- Closes the opening through which a fitter reaches the battery's power and signal plugs on a pallet truck; it is taken right off for that.
- Datum: the opening's lower front corner, on the wall's outer face; y rearward, z up.
- Opening: 190 wide, 443.5 high, corners of 10 mm radius, in an 8 mm steel wall. The panel stands on the lower edge; a strip fixed behind its foot hooks inside the wall.
- A 4 mm strip behind the wall hangs 10.5 mm into the opening at the top, and catches the latch.
- The battery stands on a 30 mm steel floor. Its edge is flush with the wall's inner face and crosses the whole opening from z 64 to 94.
- Paddle latch, centre at y 97.5, z 381: front plate 92 × 110; body 64 wide, 20 deep, from 33 below the centre to 41 above. Its bolt rises behind the panel to 59 above the centre. Four M4 screws at ±39.5 and ±42.
- Knocks from passing traffic; indoors.
- 150 a year.

The panel has to sit flush with an 8 mm wall and take the same knocks, so it is 8 mm S235, cut by laser. At 187 × 442 mm it weighs about 4.8 kg, which one person lifts off easily.

It leaves 1.5 mm at the sides and top, for the coat and for tilting it out, and none at the foot, where it stands. The top edge laps the strip by 9 mm, and the floor's edge backs the lower part, so the panel can't be pushed in.

The latch's window is 66 mm wide, 1 mm more than the body on each side. It is 95 high, though the body is only 74, and the extra length lies below. The latch goes in 19 mm low, with its bolt through the window, and is then pushed up so that the bolt stands behind the panel. Four M4 threads in the plate hold it without nuts.

The model, in CadQuery:

```python
"""Door. x runs outward from the panel's inner face; the brief's datum lies at x 8, y 408.5, z 216."""

import cadquery as cq

BOX_SIDE_T = 8
DOOR_Y = (410, 597)
DOOR_Z = (216, 658)
LATCH_Y = 506
LATCH_Z = 597
LATCH_SCREWS = [(u * 39.5, v * 42) for u in (1, -1) for v in (1, -1)]

door = (
    cq.Workplane("YZ")
    .center(sum(DOOR_Y) / 2, sum(DOOR_Z) / 2)
    .rect(DOOR_Y[1] - DOOR_Y[0], DOOR_Z[1] - DOOR_Z[0])
    .extrude(BOX_SIDE_T)
    .edges("|X")
    .fillet(10)
)

window = (
    cq.Workplane("YZ")
    .center(LATCH_Y, LATCH_Z + (42 - 53) / 2)
    .rect(33 + 33, 53 + 42)
    .extrude(BOX_SIDE_T)
    .edges("|X")
    .fillet(3)
)

holes = (
    cq.Workplane("YZ")
    .center(LATCH_Y, LATCH_Z)
    .pushPoints(LATCH_SCREWS)
    .circle(4 / 2)
    .extrude(BOX_SIDE_T)
)

result = door.cut(window).cut(holes)
```
